We need the inner segment of a robotic finger, 250 a year. Take the root axis as datum: x across, y toward the pad, z toward the tip.

It turns up to 90 degrees about a knuckle 15.6 mm wide, on two 3 mm pins, one from each side. At z = 52 a fingertip barrel, also 15.6 mm wide, turns up to 100 degrees on a 3 mm axle fixed in the barrel.

A servo link drives the segment through a 2 mm pin at x = 5.6, y = -9.1, z = -4.2. The link's end is a fork with a 2.7 mm slot. At stall it pushes and pulls with 20 N in mid-travel and several times that near the ends, and sideways with an estimated 9 N.

Inside runs a rod up to 6 mm wide, centred on x = -1.3. The fingertip has a heel of 1.8 mm radius at y = -6.5, z = 46, from x = 3.5 outward. It must be stopped there when the finger is straight.

The rod needs a clear way from joint to joint, so the segment is a tube, 21 mm wide and 18 mm deep. Its side walls are 2.5 mm thick and run on as cheeks past both axes. They stand 16 mm apart, which leaves 0.2 mm a side round knuckle and barrel.

PETG is printed with the segment on its back, so the layers run along the cheeks and the joint loads don't peel them apart. Pivots are drilled in a jig: 3 mm at the root, where the pins grip, and 3.1 mm for the turning axle.

The drive lever is 2.5 mm thick at its eye, to run in the fork. The sideways push bends it more toward the shell, so it thickens inward to 4.2 mm there. It still clears the rod by about 1 mm.

A ledge inside the back catches the heel and stops the finger from folding backward.

CAD program (OpenSCAD, mm):

```openscad
// First segment.

$fn = 96;
eps = 0.01;

WALL = 2;
AXLE_D = 3;
PIN_D = 2;  // grooved pins of the linkage
AXLE_PLAY = 0.1;  // on the diameter, in drilled bores
PIN_PLAY = 0.05;
LEAD_IN = 0.3;
FIRST_L = 52;
DIGIT_HALF = 10.5;
CHEEK_IN = 8;
CHEEK_R = 4;
SHELL_BACK = -14;
SHELL_FRONT = 4;
SHELL_WALL = 1.6;
SHELL_R = 4.5;
SHELL_FROM = 6;
SHELL_TO = 46;
SHELL_SLANTS = [5.5, 2.5];
SEAM_W = 0.6;  // a seam runs along each side of the shell
SEAM_DEEP = 0.3;
SHELL_SEAM = -7.5;
ROOT_LEVER = 10;
ROOT_LEVER_ANGLE = -25;  // angles rise from the digit's back toward its tip
ROOT_DRIVE_X = 5.6;
LEVER_T = 2.5;
EYE_R = 2.4;
LEVER_ROOT_T = 4.2;
LEVER_TAPER = [-1.2, 6];  // the root lever thickens inward between these heights, from its fork to the shell
HEEL = [-6.5, -6, 1.8];  // the tip's stop against bending backward: centre and radius
HEEL_X = 3.5;  // where it begins

// A lever's end on the back of a digit, as (y, z).
function lever(radius, angle) = [-radius * cos(angle), radius * sin(angle)];

ROOT_PIN = lever(ROOT_LEVER, ROOT_LEVER_ANGLE);

floor_y = SHELL_BACK + SHELL_WALL;
ledge = FIRST_L + HEEL[1] - HEEL[2] - PIN_PLAY;
outer = ROOT_DRIVE_X + LEVER_T / 2;
inner = outer - LEVER_ROOT_T;

// A drilled through hole along x for a pin or pivot, with a lead-in at its mouth.
module bore(mouth, side, d, depth) {
    translate(mouth) rotate([0, side * 90, 0]) {
        translate([0, 0, -eps]) cylinder(d = d, h = depth + 2 * eps);
        translate([0, 0, -eps])
            cylinder(r1 = d / 2 + LEAD_IN + eps, r2 = d / 2 - LEAD_IN, h = 2 * LEAD_IN + eps);
    }
}

// Two circles (x, y, radius), joined along their tangents.
module webbed(a, b) {
    hull()
        for (c = [a, b])
            translate([c[0], c[1]]) circle(c[2]);
}

module rounded_rectangle(w, h, r) {
    offset(r = r) square([w - 2 * r, h - 2 * r], center = true);
}

// A profile in (y, z), extruded between two x.
module across_x(x) {
    translate([x[0], 0, 0]) rotate([90, 0, 90]) linear_extrude(x[1] - x[0]) children();
}

// A profile in (x, z), extruded between two y.
module across_y(y) {
    translate([0, y[1], 0]) rotate([90, 0, 0]) linear_extrude(y[1] - y[0]) children();
}

module root_lever() {
    difference() {
        across_x([inner, outer])
            webbed([ROOT_PIN[0], ROOT_PIN[1], EYE_R], [floor_y + 3.2, SHELL_FROM + 3, 3.6]);
        across_y([SHELL_BACK, 0])
            polygon([
                [inner - eps, -ROOT_LEVER],
                [outer - LEVER_T, -ROOT_LEVER],
                [outer - LEVER_T, LEVER_TAPER[0]],
                [inner, LEVER_TAPER[1]],
                [inner - eps, LEVER_TAPER[1]]
            ]);
    }
}

module shell() {
    intersection() {
        translate([0, (SHELL_BACK + SHELL_FRONT) / 2, SHELL_FROM])
            linear_extrude(SHELL_TO - SHELL_FROM)
                difference() {
                    rounded_rectangle(2 * DIGIT_HALF, SHELL_FRONT - SHELL_BACK, SHELL_R);
                    rounded_rectangle(2 * CHEEK_IN, SHELL_FRONT - SHELL_BACK - 2 * SHELL_WALL, SHELL_R - WALL);
                }
        across_x([-DIGIT_HALF - 1, DIGIT_HALF + 1])
            polygon([
                [SHELL_BACK, SHELL_FROM],
                [SHELL_FRONT, SHELL_FROM + SHELL_SLANTS[0]],
                [SHELL_FRONT, SHELL_TO],
                [SHELL_BACK, SHELL_TO - SHELL_SLANTS[1]]
            ]);
    }
}

module cheeks() {
    webbed([0, 0, CHEEK_R], [-3, SHELL_FROM + 7, CHEEK_R]);
    webbed([0, FIRST_L, CHEEK_R], [-2, SHELL_TO - 4, CHEEK_R]);
}

module first() {
    difference() {
        union() {
            difference() {
                union() {
                    shell();
                    across_x([-DIGIT_HALF, -CHEEK_IN]) cheeks();
                    across_x([CHEEK_IN, DIGIT_HALF]) cheeks();
                }
                for (side = [-1, 1])
                    translate([side * DIGIT_HALF, SHELL_SEAM, FIRST_L / 2])
                        cube([2 * SEAM_DEEP, SEAM_W, FIRST_L], center = true);
            }
            root_lever();
            // ties it to the shell
            across_x([inner, CHEEK_IN + 0.6])
                polygon([
                    [floor_y - 0.4, SHELL_FROM + 1],
                    [floor_y + 6.6, SHELL_FROM + 2.6],
                    [floor_y + 6.6, SHELL_FROM + 6],
                    [floor_y - 0.4, SHELL_FROM + 12]
                ]);
            // the tip's heel stops on this ledge
            across_x([HEEL_X, CHEEK_IN + 0.6])
                polygon([
                    [floor_y - 0.4, ledge - 8],
                    [HEEL[0] + HEEL[2], ledge - 3],
                    [HEEL[0] + HEEL[2], ledge],
                    [floor_y + 3, ledge],
                    [floor_y - 0.4, ledge - 1]
                ]);
        }
        for (side = [-1, 1])
            bore([side * DIGIT_HALF, 0, 0], -side, AXLE_D, DIGIT_HALF - CHEEK_IN);
        bore([-DIGIT_HALF, 0, FIRST_L], 1, AXLE_D + AXLE_PLAY, 2 * DIGIT_HALF);
        bore([outer, ROOT_PIN[0], ROOT_PIN[1]], -1, PIN_D + PIN_PLAY, LEVER_T);
    }
}

first();
```
